This housing holds one of a robot arm's two strongest drives and passes its load to the next link, square to the drive's axis. All distances run from the point where the two axes cross. Toward the output, a roller bearing 142 x 22 mm seats at 56 mm (twelve M5 on 131 mm) behind a 1.5 mm wear ring that snaps into the mouth, a gear ring 110 mm across at 29 mm (twelve M5 on 100 mm), a 65 mm shaft seal behind it, and a 62 mm ball bearing at 9 mm. Toward the back, a stator 104 mm across and 28 mm long ends at 27 mm, and a bearing plate sits at 35 mm (four M4 and a 3 mm locating pin on 113 mm). The next link mates at 88 mm with sixteen face teeth, a 3 mm key pin and a V lip 124 mm across. A cover closes the back on a plane tilted 20° at 54 mm. It sees 330 N m and splashes. Yearly need: 8,000.

Two crossing hollows, one 140 mm wide behind a 106 mm mouth, can't be drawn from a solid die, so A356 is gravity cast on a sand core and the seats are machined.

The skin is 151 mm across and 5 mm thick, with a 16 mm blend where barrel and branch meet and the bending is carried round the corner. Inside, the branch's hollow reaches down to a conical case round gear ring and roller bearing. This avoids a heavy lump under the branch, which would freeze last and turn porous.

Roller bearing, gear ring and front bearing are bored from the output side in one chucking, so they share one axis. The stator's seat is a separate 5 mm wall inside the barrel, notched for the motor leads. Four plate screws at uneven angles let the bearing plate fit one way only. The branch ends in a V lip with sixteen pockets.

CAD program (FreeCAD, mm):

```python
"""Large housing."""

import math
import FreeCAD as App
import Part
from FreeCAD import Vector

PITCH = {2: 0.4, 3: 0.5, 4: 0.7, 5: 0.8, 6: 1.0, 8: 1.25}
CLEARANCE = {2: 2.4, 3: 3.4, 4: 4.5, 5: 5.5, 6: 6.6, 8: 9}
LEAD = 0.5
PRESS = 0.01
CAST_FILLET = 2
PIN = 3
PIN_SEAT = 3.5
X, Y, Z = Vector(1, 0, 0), Vector(0, 1, 0), Vector(0, 0, 1)


def polar(radius, angle):
    return radius * math.cos(math.radians(angle)), radius * math.sin(math.radians(angle))


def tan(angle):
    return math.tan(math.radians(angle))


def evenly(count, first=0):
    return tuple(first + 360 * k / count for k in range(count))


def pos(x, y, z):
    return App.Placement(Vector(x, y, z), App.Rotation())


def rot(axis, angle):
    return App.Placement(Vector(), App.Rotation(axis, angle))


class Screws:
    """A ring of screws."""

    def __init__(self, size, length, circle, angles):
        self.size, self.length, self.circle, self.angles = size, length, circle, angles

    def at(self, z, from_below=False):
        return [pos(*polar(self.circle / 2, a), z) * rot(X, 180 * from_below) for a in self.angles]


FLANK = 30  # of face teeth, V lips and clamps
TEETH = 16
KEY_TOOTH = 2
KEY_RELIEF = 0.3  # the wide tooth's flanks stand clear of their pocket, so that the fifteen like teeth alone seat the joint
KEY_POCKET = KEY_TOOTH + 2 * KEY_RELIEF / math.sin(math.radians(FLANK))
KEY_ANGLE, KEY_INSET, KEY_DEPTH = 180 + 180 / TEETH, 5.5, 5  # a pin between two teeth keeps a wrongly turned joint 4 mm off, so that no clamp goes on
TOOTH_FLOOR = 1.2
POCKET_FACE = 0.9
POCKET_ROOT = -1.5
V_TIP, V_STEP = 2.7, 3  # half width at the tip, and height, of the two lips
V_ROOT = V_TIP + V_STEP * tan(FLANK)
WEAR_BARB = 0.4
GASKET = 2
PLATE_PIN_ANGLE = 160
TIE_LENGTH = 18
TIE_WIDTH = 6
SEAT_TIE_Y = -12
LEAD_NOTCH = 12
PLATE_ANGLES = (25, 115, 205, 280)  # uneven, so that the rear plate fits one way only

# Bearings and seals: bore, outside, width.
# Lip wall: the wall that carries the branch's lip.
r, out, branch, band_width, blend, rim, rim_angle = 75.5, 88, 88, 14, 16, 56, 20
wall, lip_wall, case_wall, v_tip, wear_ring = 5, 5, 8, 62, 1.5
race_r, race_width, race_web, race_screws = 71, 22, 10, Screws(5, 25, 131, evenly(12, 15))
cup_length = 41.5
spline_r, spline_width, spline_screws = 55, 14, Screws(5, 25, 100, evenly(12))
seal, front = (45, 65, 7), (40, 62, 12)
stator_r, stack, coil = 52, 28, 6
plate, plate_screws = 7.5, Screws(4, 16, 113, PLATE_ANGLES)

z_mouth = -out + band_width / 2
z_race = z_mouth + 0.5
z_ring = z_mouth + 3
z_seat = z_ring + race_width
z_cup = z_race + race_web
z_web = z_cup + cup_length
z_front = z_web + seal[2] + 1
z_lip = z_front + front[2]
z_floor = z_lip + 1
z_stack = z_floor + 1 + coil
z_plate = z_stack + stack + coil + 2
z_deck = z_web + wall + 1
seat_r = stator_r + max(wall, 4.5)
throat = v_tip - 9
plate_pin = pos(*polar(plate_screws.circle / 2, PLATE_PIN_ANGLE), z_plate)
tie = rot(Z, math.degrees(math.asin(SEAT_TIE_Y / seat_r))) * pos(seat_r + 0.3, 0, z_plate - TIE_LENGTH / 2 - 1) * rot(Y, 90)
rim_plane = pos(0, 0, rim) * rot(Y, -rim_angle)


def half_section(points, cast=(), back=False):
    """The face of a turned piece, from its (radius, height) corners; those numbered as cast are rounded."""
    corners = [Vector(-x if back else x, 0, z) for x, z in points]
    path = []
    for k, p in enumerate(corners):
        if k in cast:
            u = (corners[k - 1] - p).normalize()
            v = (corners[(k + 1) % len(corners)] - p).normalize()
            half = u.getAngle(v) / 2
            middle = (u + v).normalize() * (CAST_FILLET / math.sin(half) - CAST_FILLET)
            run = CAST_FILLET / math.tan(half)
            path.append((p + u * run, p + middle, p + v * run))
        else:
            path.append((p,))
    edges = []
    for k, stops in enumerate(path):
        if len(stops) == 3:
            edges.append(Part.Arc(*stops).toShape())
        edges.append(Part.LineSegment(stops[-1], path[(k + 1) % len(path)][0]).toShape())
    return Part.Face(Part.Wire(edges))


def band(r0, r1, z0, z1):
    return [(r0, z0), (r1, z0), (r1, z1), (r0, z1)]


def make_turned(points, cast=(), back=False):
    return half_section(points, cast, back).revolve(Vector(), Z, 360)


def drill(places, diameter, depth):
    hole = Part.makeCylinder(diameter / 2, depth, Vector(0, 0, -depth))
    return [hole.transformed(place.toMatrix()) for place in places]


def tap(places, size, depth, run_out=2):
    """Blind threads, with the core hole deeper by the run-out, in pitches."""
    return drill(places, size, depth) + drill(places, size - PITCH[size], depth + run_out * PITCH[size])


def thread_depth(screws, grip):
    return screws.length - grip + 2 * PITCH[screws.size]


def branch_plane(distance):
    return App.Placement(Vector(distance, 0, 0), App.Rotation(Vector(1, 0, 1), 180))


def half_space(place):
    """All that lies above a plane, as far as the housing goes."""
    side = 6 * r
    return Part.makeBox(side, side, side, Vector(-side / 2, -side / 2, 0)).transformed(place.toMatrix())


def vees(key_flat):
    """The radial vees that a clamped connection's teeth and pockets share. The first is wider by a flat."""
    half = (TOOTH_FLOOR - POCKET_ROOT) / tan(FLANK)
    prisms = []
    for angle, flat in zip(evenly(TEETH), [key_flat] + [0] * (TEETH - 1)):
        root = [(-flat / 2, POCKET_ROOT), (flat / 2, POCKET_ROOT)] if flat else [(0, POCKET_ROOT)]
        outline = root + [(half + flat / 2, TOOTH_FLOOR), (-half - flat / 2, TOOTH_FLOOR)]
        profile = Part.Face(Part.makePolygon([Vector(v_tip - 12, y, z) for y, z in outline + outline[:1]]))
        prisms.append(profile.extrude(Vector(14, 0, 0)).rotated(Vector(), Z, angle))
    return prisms


def housing_skin():
    """Barrel and branch with their blend, longer than any housing."""
    barrel = Part.makeCylinder(r, 4 * r, Vector(0, 0, -2 * r)).rotated(Vector(), Z, 180)
    skin = barrel.fuse(Part.makeCylinder(r - 0.3, 2.5 * r, Vector(), X))
    return skin.makeFillet(blend, [e for e in skin.Edges if type(e.Curve) not in (Part.Line, Part.Circle)])


def gear_bore():
    """From the mouth inward: seats of roller bearing, circular spline, lip seal and front bearing."""
    seal_r, front_r = seal[1] / 2, front[1] / 2 - PRESS
    return [(race_r + LEAD, z_mouth), (race_r, z_mouth + LEAD), (race_r, z_seat), (spline_r + LEAD, z_seat),
            (spline_r + LEAD, z_web - 3.5), (spline_r, z_web - 3), (spline_r, z_web), (seal_r + LEAD, z_web), (seal_r, z_web + LEAD),
            (seal_r, z_front - 0.5), (front[1] / 2 + LEAD, z_front - LEAD), (front_r, z_front), (front_r, z_lip), (front_r - 1.5, z_lip), (front_r - 1.5, z_floor)]


def wear_groove():
    return band(race_r - 1, race_r + WEAR_BARB + 0.1, z_ring - wear_ring - 0.2, z_ring)


def stator_bore():
    """The stack's seat, and under it the room for the end windings."""
    return [(stator_r + LEAD, z_plate), (stator_r, z_plate - LEAD), (stator_r, z_stack), (stator_r - 1.5, z_stack), (stator_r - 1.5, z_floor)]


def tie_pad():
    length, width = TIE_LENGTH + 1, TIE_WIDTH + 2
    return Part.makeBox(length, width, 2.5, Vector(-length / 2, -width / 2, -2.5))


def housing_outside():
    return housing_skin().cut([
        half_space(pos(0, 0, z_mouth) * rot(X, 180)),
        half_space(branch_plane(branch - band_width / 2)),
        half_space(rim_plane * pos(0, 0, -GASKET)),
    ])


def branch_room():
    """It is cored right down to the gear case, a cone over circular spline and roller bearing: an even ring that one riser feeds, with no lump under the branch."""
    def case(z):
        return spline_r + case_wall + (race_r - spline_r) * (z_deck - z) / (z_deck - z_seat), z

    gear_case = make_turned([(0, 0), case(0), case(-r), (0, -r)], back=True)
    room = Part.makeCylinder(r - wall - 0.5, branch - band_width / 2 - lip_wall, Vector(), X).cut(gear_case)
    cone = [f for f in room.Faces if type(f.Surface) is Part.Cone][0]
    room = room.makeFillet(CAST_FILLET, [e for e in cone.Edges if e.CenterOfMass.x > 1 and type(e.Curve) is not Part.Circle])
    return room.fuse(Part.makeCylinder(throat, branch, Vector(), X).cut(gear_case))


def housing_body():
    """The cast shape: the hollow skin, and in it the gear case that carries the stator's seat."""
    inside = r - wall
    hub, ring = seal[1] / 2 + 3.5, spline_screws.circle / 2 - max(spline_screws.size, 4)
    pocket = stator_r - 1.5
    body = housing_outside().cut(branch_room())
    body = body.cut(make_turned(band(0, inside, z_deck, 2 * r), [1], back=True))  # the barrel's room
    seat = [(0, z_deck - 1), (seat_r + 2.5, z_deck - 1), (seat_r + 2.5, z_deck), (seat_r, z_deck), (seat_r, z_plate), (0, z_plate)]
    body = body.fuse(make_turned(seat, [3], back=True))  # the stator's seat, five bosses and a tie mount's pad
    bosses = drill(plate_screws.at(z_plate) + [plate_pin], 2 * (plate_screws.size + 0.5), z_plate - z_deck)
    body = body.fuse(bosses + [tie_pad().transformed(tie.toMatrix())])
    body = body.cut(make_turned([(0, z_floor), (hub, z_floor), (hub + 0.5, z_deck + 2), (ring - 0.5, z_deck + 2), (ring, z_floor), (pocket, z_floor),
                                 (pocket, z_plate), (0, z_plate)], [2, 3]))
    # way for the motor leads
    notch = Part.makeBox(wall + 6, LEAD_NOTCH, coil + 6, Vector(stator_r + wall / 2 - (wall + 6) / 2, -LEAD_NOTCH / 2, z_plate - coil - 3))
    return body.cut(notch)


def branch_lip():
    """The side of a connection that receives a joint, from its shoulder round to its throat: a V lip."""
    back = -band_width / 2 - 2
    return [(v_tip - V_STEP, back), (v_tip - V_STEP, -V_ROOT), (v_tip, -V_TIP), (v_tip, POCKET_FACE), (throat, POCKET_FACE), (throat, back)]


race_grip = race_width - race_screws.size - 0.3
mouth = branch_plane(branch)
key_hole = pos(*polar(v_tip - KEY_INSET, KEY_ANGLE), POCKET_FACE)

housing = housing_body().fuse(make_turned(branch_lip()).transformed(mouth.toMatrix()))
housing = housing.cut(make_turned([(0, z_mouth), *gear_bore(), (0, z_floor)]))
housing = housing.cut(make_turned([(0, z_plate), *stator_bore(), (0, z_floor)]))
housing = housing.cut(tap(race_screws.at(z_seat, True), race_screws.size, thread_depth(race_screws, race_grip)))
housing = housing.cut(tap(spline_screws.at(z_web, True), spline_screws.size, thread_depth(spline_screws, spline_width)))
housing = housing.cut(tap(plate_screws.at(z_plate), plate_screws.size, thread_depth(plate_screws, plate)))
housing = housing.cut(drill([plate_pin], PIN, PIN_SEAT + 1))
housing = housing.cut(make_turned(wear_groove()))
housing = housing.cut([v.transformed(mouth.toMatrix()) for v in vees(KEY_POCKET)])
housing = housing.cut(drill([mouth * key_hole], CLEARANCE[PIN], KEY_DEPTH))

# removeSplitter leaves cones split, and the gear case is one
unify = Part.ShapeUpgrade.UnifySameDomain(housing)
unify.build()
result = unify.shape()
Part.show(result)
```
